The last gear of a toy's wheel drive turns the axle. There are two drives in each toy, so 200,000 gears a year.

The axle is 3.5 mm steel, knurled at the gear's seat, and ends in a 4.5 mm shoulder with a 0.2 mm blend at its foot. Take the shoulder as datum and measure inboard. The driving gear has 10 teeth, module 0.5, 20°, shift +0.35. Its axis is 10.5 mm away and its teeth lie from 0.6 to 4.2 mm. A larger wheel on that same shaft begins at 4.2 mm, so our teeth must end before it. The housing wall is 8.8 mm from the axle's axis.

Reduction is 3.2 to 1. Torque is 0.03 N m running and 0.07 N m at starts, at up to 255 rpm, in grease.

Ten teeth and a 3.2 reduction give 32 teeth. With a shift of −0.35 the centres stay at 10.5 mm and the tips reach 8.3 mm radius, inside the 8.8 mm housing.

The hub stops against the shoulder and is 3.4 mm long. The teeth are 3 mm wide and lie from 0.4 to 3.4 mm, which leaves 0.8 mm to the neighbouring wheel. They overlap the driver by 2.8 mm. At a start the tooth force is 0.07 / 0.008 = 8.8 N.

Acetal suits the greased teeth and gives enough to be pressed over a knurl. The bore is 3.46 mm. At its surface the starting torque becomes 0.07 / 0.00175 = 40 N, which the knurl carries. A 0.25 mm lead-in clears the blend at the shoulder.

A ring 1.2 mm deep is cored out between hub and rim, so the moulding has no thick disc that would sink and pull the teeth out of round.

The model, in build123d:

```python
"""Output gear. z runs outboard from its inboard face; the hub's end at z = 3.4 meets the axle's shoulder."""

import math
from build123d import *

DRAFT = 0.6
LEAD_IN = 0.3
MODULE = 0.5
WHEEL_TEETH = 32
SHIFT = 0.35
BACKLASH = 0.08
OUTPUT_W = 3
OUTPUT_HUB_W = 3.4
AXLE_D = 3.5
PRESS = 0.04
UP = (Align.CENTER, Align.CENTER, Align.MIN)
CUT = Mode.SUBTRACT


def pin(d, z0, z1, mode=Mode.ADD):
    """A straight pin or hole between two heights."""
    with Locations((0, 0, min(z0, z1))):
        Cylinder(d / 2, abs(z1 - z0), align=UP, mode=mode)


def cone(d0, d1, z0, z1, mode=Mode.ADD):
    """A cone, d0 across at z0 and d1 at z1."""
    (low, d_low), (high, d_high) = sorted([(z0, d0), (z1, d1)])
    with Locations((0, 0, low)):
        Cone(d_low / 2, d_high / 2, high - low, align=UP, mode=mode)


def boss(d, root, tip, mode=Mode.ADD):
    """A drafted boss or core, d across at its tip."""
    cone(d + taper(tip - root), d, root, tip, mode)


def bore(d, mouth, end, lead_in=LEAD_IN, mode=CUT):
    """A cored hole with a lead-in at its mouth."""
    pin(d, mouth, end, mode)
    cone(d + 2 * lead_in, d, mouth, mouth + math.copysign(lead_in, end - mouth), mode)


def taper(length):
    """How much the draft takes off a diameter over that length."""
    return 2 * abs(length) * math.tan(math.radians(DRAFT))


def gear_outline(teeth, shift, turn=0):
    """Involute teeth at 20 degrees, the first on +x when not turned; a pinion's tips are shortened to keep a land."""
    pitch_r, angle = MODULE * teeth / 2, math.radians(20)
    base_r, root_r = pitch_r * math.cos(angle), pitch_r + MODULE * (shift - 1.25)
    tip_r = pitch_r + MODULE * (shift + (0.9 if shift > 0 else 1))
    thickness = MODULE * (math.pi / 2 + 2 * shift * math.tan(angle)) - BACKLASH / 2

    def at(r, tooth, side):
        roll = math.acos(min(base_r / r, 1))
        half = thickness / 2 / pitch_r + math.tan(angle) - angle - math.tan(roll) + roll
        return Vector(r, 0).rotate(Axis.Z, turn + 360 * tooth / teeth + side * math.degrees(half))

    flank = (base_r, (base_r + tip_r) / 2, tip_r)
    with BuildSketch() as outline:
        with BuildLine():
            for k in range(teeth):
                for side in (-1, 1):
                    Line(at(root_r, k, side), at(base_r, k, side))
                    ThreePointArc(*[at(r, k, side) for r in flank])
                Line(at(tip_r, k, -1), at(tip_r, k, 1))
                Line(at(root_r, k, 1), at(root_r, k + 1, -1))
        make_face()
    return outline.sketch


with BuildPart() as gear:
    extrude(gear_outline(WHEEL_TEETH, -SHIFT), OUTPUT_W, dir=(0, 0, 1))
    cone(12.2, 11.8, OUTPUT_W, OUTPUT_W - 1.2, CUT)
    boss(AXLE_D + 3.2, 1, OUTPUT_HUB_W)
    bore(AXLE_D - PRESS, OUTPUT_HUB_W, 0, 0.25)

result = gear.part
```
